Please design the upper plate of a spraying drone's hub. Datum: the hub axis, with x along one of six arms 60° apart.

- Arm clamps: M3 bolts 112 and 162 mm out, 19 mm each side of the arm. Another M3 screw sits on the arm's axis at 112 mm.
- Posts: M3, 97.25 mm out and 14.4 mm to the left of each arm.
- Leg sockets: three M4 screws on a 9 mm radius round (±123.6, ±65), the first pointing outboard along x.
- Hatch: six M3 screws at 80 mm radius, midway between arms.
- Below the hatch, hands must reach plugs out to 70 mm radius.
- A warm voltage regulator hangs underneath by two M3 screws, set across the radius, 28.5 mm each side of a point 108 mm out at 330°.
- Two stub antennas need a metal ground.

Each arm pushes or pulls along its axis with 1.6 kN. The cover leaves 171 mm from the axis along each arm. We need 120 a year.

The antennas want metal and the regulator wants a heat path, so the plate is 2 mm 6061, laser-cut and black anodised. Four M3 bolts share an arm's 1.6 kN: 400 N each on 3 × 2 mm of edge is 67 MPa, which 6061 bears easily.

The outline reaches 169 mm at the arms, 2 mm short of the cover, and steps in to 158 mm at the corners between them, which still leaves about 5 mm of metal outside the leg sockets' holes. The middle opening is twelve-sided, 74 mm to its corners and 71.5 mm to its flats, so it clears the plugs and still leaves 6 mm of metal inside the hatch holes.

The hatch and regulator holes are 4.2 mm, for clinch nuts, because a 2 mm plate is too thin for a good M3 thread. A 26 mm window over each arm clamp takes off 17 g in all. Every corner has a 6 mm radius.

CAD program (CadQuery, mm):

```python
"""Top plate."""

import math
import cadquery as cq

CLEAR = {3: 3.4, 4: 4.5}


def sin(degrees):
    return math.sin(math.radians(degrees))


def cos(degrees):
    return math.cos(math.radians(degrees))


def polar(r, degrees, about=(0, 0)):
    return (about[0] + r * cos(degrees), about[1] + r * sin(degrees))


def ring_of(r, count, first=0):
    return [polar(r, first + 360 * k / count) for k in range(count)]


ARMS = 6
ARM_Z = 555  # arm axes above the floor
PLATE_T, PLATE_GAP = 2, 40
LOWER_Z = ARM_Z - PLATE_GAP / 2 - PLATE_T  # underside of the hub's lower plate
TOP_REACH, TOP_FLAT, TOP_SCALLOP, WELL_R = 169, 68, 158, 74
HATCH_SCREWS = ring_of(80, 6, 30)
CLINCH_HOLE = 4.2
SADDLE_R = (112, 162)  # the two rings of each arm's saddle
SADDLE_BOLT = 19
PILLAR = (97.25, 14.4)  # the tube's limit stop, which also carries tray and canopy
WINDOW_R, WINDOW_D = sum(SADDLE_R) / 2, 26
REGULATOR_R = 108
REGULATOR_ANGLE = 330
REGULATOR_EAR = 28.5
REGULATOR_SCREWS = [polar(s * REGULATOR_EAR, REGULATOR_ANGLE + 90, polar(REGULATOR_R, REGULATOR_ANGLE)) for s in (-1, 1)]
LEG_SPLAY = 16
LEG_Y = 65
SKID_X = 271
FOAM_D = 38
LEG_SOCKET_SCREWS = ring_of(9, 3)  # through both plates and a pillar between them
LEG_TOP = (LOWER_Z - FOAM_D / 2) / cos(LEG_SPLAY)
LEG_TOP_X = SKID_X - LEG_TOP * sin(LEG_SPLAY)


def on_arms(*points):
    """The same points on all six arms, seen from above."""
    return [polar(math.hypot(x, y), 60 * k + math.degrees(math.atan2(y, x))) for k in range(ARMS) for x, y in points]


SADDLE_BOLTS = on_arms(*[(r, s * SADDLE_BOLT) for r in SADDLE_R for s in (-1, 1)])
PILLARS = on_arms(PILLAR)
LEG_TOPS = [(s * LEG_TOP_X, y) for s in (1, -1) for y in (-s * LEG_Y, s * LEG_Y)]
SOCKET_BOLTS = [(x + math.copysign(1, x) * u, y + math.copysign(1, x) * v) for x, y in LEG_TOPS for u, v in LEG_SOCKET_SCREWS]

outline = on_arms((TOP_REACH, -TOP_FLAT / 2), (TOP_REACH, TOP_FLAT / 2), polar(TOP_SCALLOP, 18), polar(TOP_SCALLOP, 42))

plate = (
    cq.Workplane("XY")
    .polyline(outline).close()
    .polyline(ring_of(WELL_R, 12, 15)).close()
    .extrude(PLATE_T)
    .edges("|Z").fillet(6)
)
for d, places in (
    (CLEAR[3], SADDLE_BOLTS + PILLARS + ring_of(SADDLE_R[0], ARMS)),
    (CLEAR[4], SOCKET_BOLTS),
    (CLINCH_HOLE, HATCH_SCREWS + REGULATOR_SCREWS),
    (WINDOW_D, ring_of(WINDOW_R, ARMS)),
):
    plate = plate.faces(">Z").workplane(origin=(0, 0, 0)).pushPoints(places).hole(d)

result = plate
```
